When oil pressure in a pump rises too high, this moving part lifts off its seat and lets oil back to the inlet. It slides in a 16 mm bore and closes a 12 mm sharp edge in iron. Measured back from that edge, a return gallery runs from 1 to 9 mm, and a fixed stop with a 13 mm hole stands at 30 mm. The 16 mm bore guides from 9 to 23.5 mm, but the 11 mm return hole breaks into one side of it as far as 14.5 mm. The part must lift 3 mm before touching the stop. A spring of 12 mm outside diameter, 28 mm long as set, pushes from a support at 37 mm, with up to 168 N at full lift. Oil trapped round the spring must escape to the return side. Pressure reaches 16.5 bar at 80 °C. Yearly quantity: 1,500.

Closing tightly on a sharp edge calls for a cone that runs true with the guide. I turn the plunger from 42CrMo4, nitride it against wear, and grind cone and guide in one holding.

The 45° cone grows from 10 to 14 mm, so it meets the 12 mm edge halfway, with the tip 1 mm past it. A 14 mm neck behind the cone leaves oil a way into the gallery. The guide is 15.97 mm across and 20 mm long. The bore holds 14.5 mm of that when shut and 13.5 mm at full lift, 9 mm of it all round, so 0.03 mm of play lets the plunger tilt by 0.2° at most, which keeps it straight enough for the cone to find its edge. At 28 mm overall, it ends 3 mm short of the stop.

The spring sits in a 13 mm bore whose floor is 10 mm from the tip, just where its 28 mm set length ends. A 5 mm drilling and a 3 mm cross hole through the neck vent this room to the return side, so trapped oil can't hold the plunger shut.

The model, in FreeCAD:

```python
"""Plunger. z runs back from its tip; when shut, the seat's edge lies at z = 1."""

from math import radians, tan

import FreeCAD as App
import Part
from FreeCAD import Vector

SLIDE_PLAY = 0.03
DRAIN_D = 5
GUIDE_D = 16
PLUNGER_L, PLUNGER_TIP_D, PLUNGER_NECK_D, PLUNGER_NECK_L, PLUNGER_FLOOR = 28, 10, 14, 8, 10
SPRING_ROOM_D, VENT_D, VENT_Z = 13, 3, 5.5


def turned(*outline):
    """A solid of revolution about z; the outline is (diameter, z)."""
    points = [Vector(d / 2, 0, z) for d, z in outline]
    profile = Part.Face(Part.makePolygon(points + points[:1]))
    return profile.revolve(Vector(0, 0, 0), Vector(0, 0, 1), 360)


def point_length(d):
    return d / 2 / tan(radians(59))


def drilled(d, depth):
    """A blind hole down from z = 0, with the drill's point."""
    return turned((0, 0), (d, 0), (d, -depth), (0, -depth - point_length(d)))


guide = GUIDE_D - SLIDE_PLAY
plunger_outline = [(PLUNGER_TIP_D, 0), (PLUNGER_NECK_D, (PLUNGER_NECK_D - PLUNGER_TIP_D) / 2), (PLUNGER_NECK_D, PLUNGER_NECK_L - 1),
                   (guide, PLUNGER_NECK_L), (guide, PLUNGER_L)]

part = turned((0, 0), *plunger_outline, (SPRING_ROOM_D, PLUNGER_L), (SPRING_ROOM_D, PLUNGER_FLOOR), (0, PLUNGER_FLOOR))

# The spring room is vented to suction behind the cone
drain = drilled(DRAIN_D, PLUNGER_FLOOR - VENT_Z + 1).translated(Vector(0, 0, PLUNGER_FLOOR))
vent = Part.makeCylinder(VENT_D / 2, 2 * GUIDE_D, Vector(-GUIDE_D, 0, VENT_Z), Vector(1, 0, 0))
part = part.cut(drain).cut(vent)

result = part
Part.show(result)
```
